In an exoskeleton's knee, a cable crosses the end of the motor, right over a small sensor board. This part protects the board and holds the cable. The datum is the motor's flat end face, on the knee axis; y points up the leg.

- Sensor board: lies on the face, 1 mm thick, and 2.4 mm high at its two screw heads, at x = ±15, y = −16. It is 40 mm wide from y = −10 to −21, narrows to 24 mm at y = 14, and has an 18 mm tail down to y = −54.
- Cable: 5.2 mm thick, running along y, its underside 4.2 mm above the face. It must be held at y = −16 while the knee bends through 115°.
- The motor's face has M3 threads at x = ±14, y = −38.
- A 7 mm release screw at x = 0, y = 33 must stay reachable.
- It works under a cap, warmed by the motor.
- Needed: 6 a year.

Only 4.2 mm is available between the motor's face and the cable, and the board uses 2.4 mm of it. The guide is 4.1 mm high: a 2.6 mm pocket under a 1.5 mm roof. The pocket follows the board's outline with 0.3 to 0.7 mm to spare and is open at the lower end, where the tail leaves.

Two slots of 2 × 4 mm through the roof leave a 5 mm bridge at y = −16. A cable tie round this bridge, for which the pocket leaves 1.6 mm above the board, holds the cable, so its movement never reaches the board. The top edges are rounded to 1.5 mm where the cable lies against them.

Two M3 screws at the lower end fix the guide, and its upper end stops at y = 19, clear of the release screw. PA12 insulates and is tough at this thickness. Sintering makes the pocket and slots in one piece without a mould, and the part is then painted.

The part in CadQuery (millimetres):

```python
"""Bus guide. Roofs the knee's encoder board, and has a bridge to which the bus is tied. The motor's end face lies at z = CUP_TOP, not at z = 0."""

import math
import cadquery as cq

CLEAR = {2.5: 2.7, 3: 3.4, 4: 4.5, 5: 5.5, 6: 6.6, 8: 9}

CUP_D = 88
CUP_TOP = 76.5
ENCODER_END = -CUP_D / 2 - 10
ENCODER_OUTLINE = [(-20, -21, 3), (-9, -27, 2), (-9, ENCODER_END, 1), (9, ENCODER_END, 1), (9, -27, 2), (20, -21, 3), (20, -10, 3), (12, 14, 8), (-12, 14, 8), (-20, -10, 3)]
GUIDE_SCREWS, GUIDE_T, GUIDE_TIE = [(-14, -38), (14, -38)], 4.1, -16  # the guide that carries the knee's bus over the encoder


def slab(points, z0, z1):
    """Extrudes an outline of (x, y, radius) corners from z0 to z1."""
    body = cq.Workplane("XY", origin=(0, 0, z0)).polyline([(x, y) for x, y, r in points]).close().extrude(z1 - z0)
    for x, y, r in points:
        body = body.edges(cq.selectors.NearestToPointSelector((x, y, (z0 + z1) / 2))).fillet(r)
    return body


top = CUP_TOP + GUIDE_T
guide = slab([(-19, -43, 4), (19, -43, 4), (24, -12, 20), (16, 19, 12), (-16, 19, 12), (-24, -12, 20)], CUP_TOP, top)
guide = guide.faces(">Z").edges().fillet(1.5)
guide = guide.cut(slab([(x + math.copysign(0.5, x), y + math.copysign(0.5, y), r) for x, y, r in ENCODER_OUTLINE], CUP_TOP, top - 1.5))
guide = (
    guide.faces(">Z").workplane(origin=(0, 0, top))
    .pushPoints([(-3.5, GUIDE_TIE), (3.5, GUIDE_TIE)]).rect(2, 4).cutThruAll()
)
guide = guide.faces(">Z").workplane(origin=(0, 0, top)).pushPoints(GUIDE_SCREWS).hole(CLEAR[3])

result = guide
```
